Beside a hopper's outlet, this fence turns 14 mm balls toward a belt whose midline runs 40 mm inward; a mirrored fence stands opposite. Lengths run with the flow from the fence's rear leg, and heights from 0.3 mm above the frame beams it stands on. These beams lie under it and 8 mm inward.

A cross pin holds it at 28 mm, height 4, 8 mm inward. Upright 4.75 mm axles start at 8 mm (height 16), 16 mm (height 8) and 32 mm (height 10). The second carries a 7.4 mm bush from height 16 up. A friction pin enters the top, at height 24, at 24 mm.

The hopper floor's top is at height 8.3 at the datum and falls 8.2 degrees; under the cheek the floor ends at 7.7 mm. A stirrer lobe of 11.7 mm radius, 7.8 mm thick, turns 8 mm from the midline, about −3.9 mm, height 5.1. A hand may push the tall axle at 32 mm with 10 N, at height 58. One is needed.

Balls should pass in single file, so a solid cheek reaches 30 mm inward and leaves 10 mm to the midline, or 20 mm between the two fences. Two 14 mm balls can't pass side by side there. The cheek's top slopes back at 18 degrees, so a ball that climbs it rolls off. Its underside clears the floor by 0.2 mm, and a round cut clears the lobe by 0.6 mm.

The outer block is 7.4 mm thick and stands on two legs with a window between them. An inner foot takes the cross pin. A notch in the top makes room for the bush, along the fence and toward the cheek. The cheek rises about 2 mm above the notch's floor, and a plain flank there would touch the bush, with no gap. So the notch goes 0.3 mm into the cheek, and clears the bush by as much.

Axle holes are reamed to 4.7 mm to grip, pin holes to 4.9 mm. The tall axle is gripped over nearly 14 mm, against 10 × (58 − 24) = 340 N mm from a hand.

Milling this from solid would take many set-ups. It is printed upright in PA12 powder, then reamed.

CAD program (OpenSCAD, mm):

```openscad
// Near fence.

$fn = 96;
eps = 0.01;

M = 8;  // module: pitch of holes and studs
PLAY = 0.2;  // between neighbouring elements
BEAM_W = 7.4;
BEAM_T = M - PLAY;
HOLE_D = 4.9;  // system pin hole
GRIP_D = 4.7;  // a round hole that grips the ribs of a system axle
DRILL_POINT = 118;
CBORE_D = 6.2;  // takes a pin's collar or lip
CBORE_H = 0.8;
LEAD_IN = 0.3;
HOLE_LEAD_IN = 0.5;  // depth of the chamfer at a pin hole's mouth
BRICK_HOLE_Z = 5.8;
BASE_Z = BRICK_HOLE_Z;
CHORD_Z = BASE_Z + 6 * M;
CHORD_X = 6;  // first hole of the top chord
RUNNER_JOINT_X = CHORD_X + 14 * M;  // where the two runners, and the two chord beams, meet
HOPPER_PIVOT = [RUNNER_JOINT_X, CHORD_Z + M];
FLOOR_L = 14 * M;
HOPPER_LINK_L = 3 * M;
FENCE_X = RUNNER_JOINT_X - M / 2;  // under a fence's first hole
FENCE_Z = CHORD_Z + M / 2;
FENCE_PIN = [RUNNER_JOINT_X + 3 * M, CHORD_Z + M];
SHELF_Z = 70;  // inside each fence a cheek turns the balls in to the throat, and its top sheds those that climb on it
SHELF_SLOPE = 18;
THROAT_W = 20;  // the balls fall into single file over the stirrer
CHEEK_ANGLE = 68;
GUARD_X = FENCE_X + 4 * M;
STIRRER_AT = 13 * M;  // down the floor

function polar(radius, angle, centre = [0, 0]) = centre + radius * [cos(angle), sin(angle)];

function heading(start, end) = atan2(end[1] - start[1], end[0] - start[0]);

function along(start, end, distance) = polar(distance, heading(start, end), start);

// The third corner of a triangle of beams on a and b; side 1 is left of the way from a to b.
function apex(a, from_a, b, from_b, side) =
    let (base = norm(b - a))
    polar(from_a, heading(a, b) + side * acos((from_a^2 + base^2 - from_b^2) / (2 * from_a * base)), a);

// Height of the middle of a fence's course, counted from 0 at the chord.
function course(number) = (number + 0.5) * M;

FENCE_TOP = course(2) + BEAM_T / 2;
FENCE_PIN_HOLES = [[0, 0, course(2)], [3 * M, 0, course(2)]];
FENCE_SEATS = [[M, 0, FENCE_TOP], [2 * M, 0, FENCE_TOP - M]];
FENCE_SEAT_DEPTH = M + 1;
GUARD_HOLE = [GUARD_X - FENCE_X, 0, (M + FENCE_TOP) / 2];
FENCE_FOOT_HOLE = [FENCE_PIN[0] - FENCE_X, -M, FENCE_PIN[1] - FENCE_Z];

FLOOR_START = apex(HOPPER_PIVOT, FLOOR_L, [CHORD_X, CHORD_Z], HOPPER_LINK_L, -1);
HOPPER_ANGLE = heading(FLOOR_START, HOPPER_PIVOT);
STIRRER = along(FLOOR_START, HOPPER_PIVOT, STIRRER_AT);
FENCE = [FENCE_X, 5 * M, FENCE_Z];  // the far one

// The room of a pin hole about z = 0, counterbored and chamfered from both faces.
// Its lower end runs on by below: 0 where it ends inside the part.
module pin_hole(below = eps) {
    half = BEAM_T / 2;
    floor_z = half - CBORE_H;
    rotate_extrude()
        polygon([
            [0, -half - below],
            [CBORE_D / 2, -half - below],
            [CBORE_D / 2, -floor_z],
            [HOLE_D / 2 + LEAD_IN, -floor_z],
            [HOLE_D / 2, -floor_z + HOLE_LEAD_IN],
            [HOLE_D / 2, floor_z - HOLE_LEAD_IN],
            [HOLE_D / 2 + LEAD_IN, floor_z],
            [CBORE_D / 2, floor_z],
            [CBORE_D / 2, half + eps],
            [0, half + eps]
        ]);
}

// The room of a hole about z = 0 that grips an axle, chamfered at both mouths.
module grip_hole(length = BEAM_T) {
    half = length / 2;
    rotate_extrude()
        polygon([
            [0, -half - eps],
            [GRIP_D / 2 + LEAD_IN, -half - eps],
            [GRIP_D / 2 + LEAD_IN, -half],
            [GRIP_D / 2, -half + LEAD_IN],
            [GRIP_D / 2, half - LEAD_IN],
            [GRIP_D / 2 + LEAD_IN, half],
            [GRIP_D / 2 + LEAD_IN, half + eps],
            [0, half + eps]
        ]);
}

// The room of a blind hole under z = 0 that grips an axle's end.
module axle_seat(depth) {
    point = GRIP_D / 2 / tan(DRILL_POINT / 2);
    rotate_extrude()
        polygon([
            [0, -depth - point],
            [GRIP_D / 2, -depth],
            [GRIP_D / 2, -LEAD_IN],
            [GRIP_D / 2 + LEAD_IN, 0],
            [GRIP_D / 2 + LEAD_IN, eps],
            [0, eps]
        ]);
}

module beam_outline(length) {
    hull()
        for (x = [0, length])
            translate([x, 0])
                circle(d = BEAM_W);
}

// What lies inside the far fence: a foot on the chord, and a wedge over the floor's end that clears the stirrer
module cheek() {
    start = -BEAM_W / 2;
    end = GUARD_X - FENCE_X + BEAM_W / 2;
    outside = -BEAM_W / 2;
    inside = THROAT_W / 2 - 5 * M;
    throat = start + (outside - inside) / tan(CHEEK_ANGLE);

    difference() {
        translate([0, 0, M])
            linear_extrude(2 * M)
                polygon([
                    [start, outside],
                    [throat, inside],
                    [end, inside],
                    [end, outside],
                    // rooted in the fence's straight side
                    [4 * M + eps, outside],
                    [4 * M + eps, 0],
                    [-eps, 0],
                    [-eps, outside]
                ]);

        // the sloping top: x along the cheek's edge, y up the top
        translate([start, outside, SHELF_Z - FENCE_Z])
            rotate([0, 0, -CHEEK_ANGLE])
                rotate([SHELF_SLOPE, 0, 0])
                    translate([-8 * M, -8 * M, 0])
                        cube([16 * M, 16 * M, 8 * M]);

        // the hopper's floor
        translate([FLOOR_START[0], 0, FLOOR_START[1]] - FENCE)
            rotate([0, -HOPPER_ANGLE, 0])
                translate([FLOOR_L - 2 * M, -6 * M, BEAM_W / 2 + PLAY - M])
                    cube([4 * M, 12 * M, M]);

        // the stirrer
        translate([STIRRER[0], M, STIRRER[1]] - FENCE)
            rotate([90, 0, 0])
                cylinder(r = M + BEAM_W / 2 + 3 * PLAY, h = M + 4 * PLAY, center = true);
    }

    // the foot
    difference() {
        translate([end, -M - BEAM_T / 2, -PLAY])
            mirror([1, 0, 0])
                cube([end - M - PLAY, BEAM_T, M + PLAY + eps]);
        translate(FENCE_FOOT_HOLE)
            rotate([90, 0, 0])
                pin_hole();
    }
}

// A flat block on two legs with a window between them, and with seats for two short axles and a hole for the tall one.
module fence() {
    difference() {
        union() {
            difference() {
                translate([0, 0, -PLAY])
                    linear_extrude(FENCE_TOP + PLAY)
                        beam_outline(4 * M);
                translate([M - (M + PLAY) / 2, -M, -M])
                    cube([M + PLAY, 2 * M, 2 * M]);
                translate([2.5 * M, -M, -M])
                    cube([3 * M, 2 * M, 2 * M]);
            }
            cheek();
        }

        // the notch goes on into the cheek, to clear the bush
        translate([2 * M, 0, FENCE_TOP])
            cube([M, M, 2 * M], center = true);

        for (at = FENCE_PIN_HOLES) {
            translate(at)
                pin_hole(below = 0);
            translate([at[0], at[1], -M])
                cylinder(d = HOLE_D, h = M + at[2] - BEAM_T / 2 + CBORE_H / 2);
        }
        for (at = FENCE_SEATS)
            translate(at)
                axle_seat(FENCE_SEAT_DEPTH);
        translate(GUARD_HOLE)
            grip_hole(FENCE_TOP - M);
    }
}

mirror([0, 1, 0])
    fence();
```
